I need the barrel of a double-acting cylinder that raises a crane's boom. Datum is the foot pin's axis.

- Foot: 4 mm pin, between two ears 9 mm apart. The ears end 4 mm above the pin, and the barrel leans up to 10° along them.
- Piston: for a 12 mm bore, 6 mm long, 31.5 mm stroke. A nose of 5.5 mm diameter sticks out 3 mm toward the foot.
- Gland: closes the other end with an M13 × 0.5 thread from 1.5 to 4 mm inside the end, a pilot of 11.95 mm reaching 6.5 mm in, which stops the piston, and an O-ring needing a 13.6 mm seat 1.5 mm deep.
- With the rod in, the end may lie at most 55.3 mm from the pin.
- The column's cheeks are 18 mm apart. Its back is open for an M3 hose fitting up to 17 mm above the pin.

It is built for 45 bar and tested at 67.5 bar. Push is up to 283 N. 40 a year.

Length is tight, so I add it up from the pin. The bore's floor is at 10.8 mm. Piston, stroke and pilot add 6 + 31.5 + 6.5, so the end is at 54.8 mm.

The barrel is turned from 6061 bar in one piece with its foot, which saves a joint under pressure. At 16 mm outside it clears the cheeks by 1 mm. The thinnest wall round the bore is 1.2 mm, at the O-ring's seat: 6.75 × 6.8 / 1.2 = 38 MPa in test. Only 0.9 mm is left between the port's thread and the bore's floor, but that has the same oil on both sides.

Below the floor a 6 mm sump takes the piston's nose, and the M3 port opens into it at 8.4 mm, so oil gets in with the piston fully home. An undercut, 2 mm long and 0.2 mm deep, lets reamer and hone run out at the floor.

The foot is milled to 8.8 mm and reamed 4 mm. A ring 0.4 mm wide and 0.3 mm deep runs round the outside at 30 mm.

CAD program (CadQuery, mm):

```python
"""Lift barrel."""

import cadquery as cq

EDGE = 0.3  # lead-in chamfer
PIN_D = 4
BOOM_BORE = 12
PISTON_L = 6
UNDERCUT, UNDERCUT_DEPTH = 2, 0.2  # at the floor of each bore: reamer and hone run out in it
FINE_PITCH, GLAND_THREAD, GLAND_SEAT_L = 0.5, 4, 1.5
GLAND_SPIGOT = 6.5  # its pilot enters the bore, and stops the piston 0.8 short of the bore's end
THREAD_OVER, SEAT_OVER = 1, 1.6  # a gland's thread and its ring's seat, over the bore
MOUTH_THREAD = GLAND_THREAD + 0.4
SUMP_D = 6
SUMP_L = 4
PORT_D = 3
PORT_BACK = 2.4
PORT_SPOT = 6
PORT_SINK = 0.5
BARREL_D = 16
BARREL_FROM = 5.5
BARREL_FLOOR = 10.8
TANG_D, TANG_W, TANG_END = 12, 8.8, 4.5
TANG_CHAMFER = 1.5
LIFT_SEAM, SEAM_W, SEAM_DEPTH = 30, 0.4, 0.3  # the ring round the lift barrel
LIFT_STROKE = 31.5
LIFT_END = BARREL_FLOOR + PISTON_L + LIFT_STROKE + GLAND_SPIGOT


def turned(points):
    """A turned piece, through (diameter, z)."""
    section = [(0, points[0][1]), *[(d / 2, z) for d, z in points], (0, points[-1][1])]
    return cq.Workplane("XZ").polyline(section).close().revolve(360, (0, 0, 0), (0, 1, 0))


outside = turned([
    (TANG_D - 2 * TANG_CHAMFER, -TANG_END),
    (TANG_D, -TANG_END + TANG_CHAMFER),
    (TANG_D, BARREL_FROM),
    (BARREL_D - 2 * EDGE, BARREL_FROM),
    (BARREL_D, BARREL_FROM + EDGE),
    (BARREL_D, LIFT_END - EDGE),
    (BARREL_D - 2 * EDGE, LIFT_END),
])

core = BOOM_BORE + THREAD_OVER - FINE_PITCH
thread_from = LIFT_END - MOUTH_THREAD
seat_from = LIFT_END - GLAND_SEAT_L
inside = turned([
    # The shut end of a honed bore, with its undercut and the sump that the port opens into.
    (SUMP_D, BARREL_FLOOR - SUMP_L),
    (SUMP_D, BARREL_FLOOR),
    (BOOM_BORE + 2 * UNDERCUT_DEPTH, BARREL_FLOOR),
    (BOOM_BORE + 2 * UNDERCUT_DEPTH, BARREL_FLOOR + UNDERCUT),
    (BOOM_BORE, BARREL_FLOOR + UNDERCUT),
    # Lead-in for the piston's ring, thread and seat for the gland.
    (BOOM_BORE, thread_from - 1.3),
    (core, thread_from - 0.8),
    (core, thread_from),
    (core + FINE_PITCH, thread_from),
    (core + FINE_PITCH, seat_from),
    (BOOM_BORE + SEAT_OVER, seat_from),
    (BOOM_BORE + SEAT_OVER, LIFT_END - EDGE),
    (BOOM_BORE + SEAT_OVER + 2 * EDGE, LIFT_END),
])

# An M3 oil port on the side +x, from its seat.
port_radius = BARREL_D / 2 - PORT_SINK
port_seat = cq.Workplane("YZ", origin=(port_radius, 0, BARREL_FLOOR - PORT_BACK))
spot_face = port_seat.circle(PORT_SPOT / 2).extrude(2)
port = port_seat.circle(PORT_D / 2).extrude(-(port_radius - SUMP_D / 2 + 1))

tang_flats = (
    cq.Workplane("XY", origin=(0, 0, BARREL_FROM))
    .circle(BARREL_D)
    .rect(BARREL_D, TANG_W)
    .extrude(-BARREL_D)
)
tang_bore = cq.Workplane("XZ").circle(PIN_D / 2).extrude(TANG_W, both=True)

seam = (
    cq.Workplane("XY", origin=(0, 0, LIFT_SEAM))
    .circle(BARREL_D)
    .circle(BARREL_D / 2 - SEAM_DEPTH)
    .extrude(SEAM_W)
)

result = (
    outside.cut(inside)
    .cut(spot_face)
    .cut(port)
    .cut(tang_flats)
    .cut(tang_bore)
    .cut(seam)
)
```
